The centre roller of a steady rest sits in a well in the front of a horizontal slide. This plate closes the well round the roller and carries two plastic scraper strips. Datum: the centre of the slide's front face, which is 210 mm high and 180 mm wide.

- Well: 190 mm high and 125 mm wide.
- Roller: 180 mm in diameter, 115 mm wide, its edges chamfered 2 mm, its axis horizontal and 69 mm behind the face. It must turn freely, with as small a gap as practical.
- Strips: 5 mm thick, one above and one below the roller. Each has four M6 screws, 83 mm from the centre in height and 21.5 and 64.5 mm to each side. The strips must not stand farther forward than the roller.
- Coolant that gets into the well must run out at the bottom.
- The plate comes off forward, with the roller in place.
- Ten a year.

The roller stands 90 − 69 = 21 mm out of the slide. Less 5 mm for the strips, that leaves 16 mm for the plate, which also gives the strips' M6 threads a good length.

A straight window large enough for the roller at the slide's face would leave a wide gap in front. So the window is only 66 mm high, and behind it the plate is hollowed to a 90.5 mm radius that follows the roller 0.5 mm away. The hollow opens to the rear, so the plate still pulls off forward. At the roller's ends there are 2 mm a side.

Four countersunk M8 screws go into the steel beside the well, 74 mm from the centre. A notch in the rear face, 24 mm wide and 8 mm deep, runs from the lower edge 7 mm into the well and drains it.

The outline is laser-cut from C45. Window, hollow and notch are milled, and the plate is blackened.

CAD program (build123d, mm):

```python
"""Window plate.

The origin is the centre of the slide's front face; the plate's X points up and its Z forward.
WORK, CENTRE and SLIDE_FRONT are places along the slide, whose X points forward.
"""

from build123d import *

X, Y, Z = Vector(1, 0, 0), Vector(0, 1, 0), Vector(0, 0, 1)
SIDES = (1, -1)
STAND, HANG = (Align.CENTER, Align.CENTER, Align.MIN), (Align.CENTER, Align.CENTER, Align.MAX)
PITCH = {6: 1, 8: 1.25, 10: 1.5, 12: 1.75, 16: 2, 20: 2.5, 24: 3, 30: 3.5, 36: 4}
GAP = 180
WORK = Vector(1475, 0)
OPEN_R = 548
ROLLER_D = 180
SLIDE_H, SLIDE_FRONT = 210, 996
PLATE_T = 5
WINDOW_T, WINDOW_H, WINDOW_W, WINDOW_R, RELIEF_R = 16, 66, 119, 4, ROLLER_D / 2 + 0.5
WINDOW_PLATE = (SLIDE_H - 0.4, GAP - 0.4)
WELL_DRAIN = (17, 24, 8)  # notch that drains the centre roller's well
STRIP_Y = 78.5
CENTRE = WORK - X * OPEN_R
STRIPS = [Rot(0, 0, a) * Pos(STRIP_Y, 0, WINDOW_T) for a in (0, 180)]


def holes(at, along, d, depth, **more):
    """A row of like holes."""
    return dict(holes=[Vector(p) for p in at], along=along.normalized(), d=d, depth=depth, **more)


def tapped(at, along, thread, length, depth=None, **more):
    size, pitch = thread if isinstance(thread, tuple) else (thread, PITCH[thread])
    core = round(size - pitch, 1) if size <= 12 else round(2 * (size - pitch)) / 2
    return holes(at, along, core, depth or length + 4 * pitch, tap=size, pitch=pitch, tap_depth=length, **more)


def placed(row, places):
    return [dict(row, holes=[(at * Pos(p)).position for p in row["holes"]], along=(at * Pos(row["along"])).position - at.position) for at in places]


def under(row, places, thread, length):
    """The threads under a piece's screw holes, for each place of that piece."""
    ends = [p + row["along"] * row["depth"] for p in row["holes"]]
    return placed(tapped(ends, row["along"], thread, length), places)


def pairs(points, z):
    return [(x, s * y, z) for x, y, *_ in points for s in SIDES]


def mouths(row, down=0):
    return [Plane(p + row["along"] * down, z_dir=-row["along"]).location for p in row["holes"]]


def drill(*rows):
    tools = []
    for row in rows:
        steps = [(row["d"], row["depth"]), (row.get("tap"), row.get("tap_depth")), row.get("counterbore", (None, None))]
        with Locations(*mouths(row, -1)):
            tools += [Cylinder(d / 2, depth + 1, align=HANG, mode=Mode.PRIVATE) for d, depth in steps if d]
        if "countersink" in row:
            with Locations(*mouths(row)):
                tools.append(Cone(0, row["countersink"] / 2, row["countersink"] / 2, align=HANG, mode=Mode.PRIVATE))
    add(tools, mode=Mode.SUBTRACT)


STRIP_HOLES = holes(pairs([(4.5, 21.5), (4.5, 64.5)], PLATE_T), -Z, 9.1, PLATE_T)  # for sleeves that take the screws' force
WINDOW_HOLES = holes(pairs([(44, 74), (-44, 74)], WINDOW_T), -Z, 9, WINDOW_T, countersink=18)
WINDOW_THREADS = under(STRIP_HOLES, STRIPS, 6, WINDOW_T)
WINDOW_SIDE_HOLES = [holes([(x, s * WINDOW_PLATE[1] / 2, 11) for x in (-74, 74)], Y * -s, 4, 8) for s in SIDES]


def well_drain():
    with BuildSketch() as notch, Locations((-WINDOW_PLATE[0] / 2, 0)):
        RectangleRounded(2 * WELL_DRAIN[0], WELL_DRAIN[1], WINDOW_R)
    return notch.sketch


with BuildPart() as plate:
    Box(*WINDOW_PLATE, WINDOW_T, align=STAND)
    with BuildSketch():
        RectangleRounded(WINDOW_H, WINDOW_W, WINDOW_R)
    extrude(amount=WINDOW_T, mode=Mode.SUBTRACT)
    with BuildPart(mode=Mode.SUBTRACT) as relief:  # follows the roller
        with Locations((0, 0, CENTRE.X - SLIDE_FRONT)):
            Cylinder(RELIEF_R, WINDOW_W, rotation=(90, 0, 0))
        fillet(relief.edges().filter_by(GeomType.CIRCLE), WINDOW_R)
    extrude(well_drain(), WELL_DRAIN[2], mode=Mode.SUBTRACT)
    drill(WINDOW_HOLES, *WINDOW_THREADS, *WINDOW_SIDE_HOLES)

result = plate.part
```
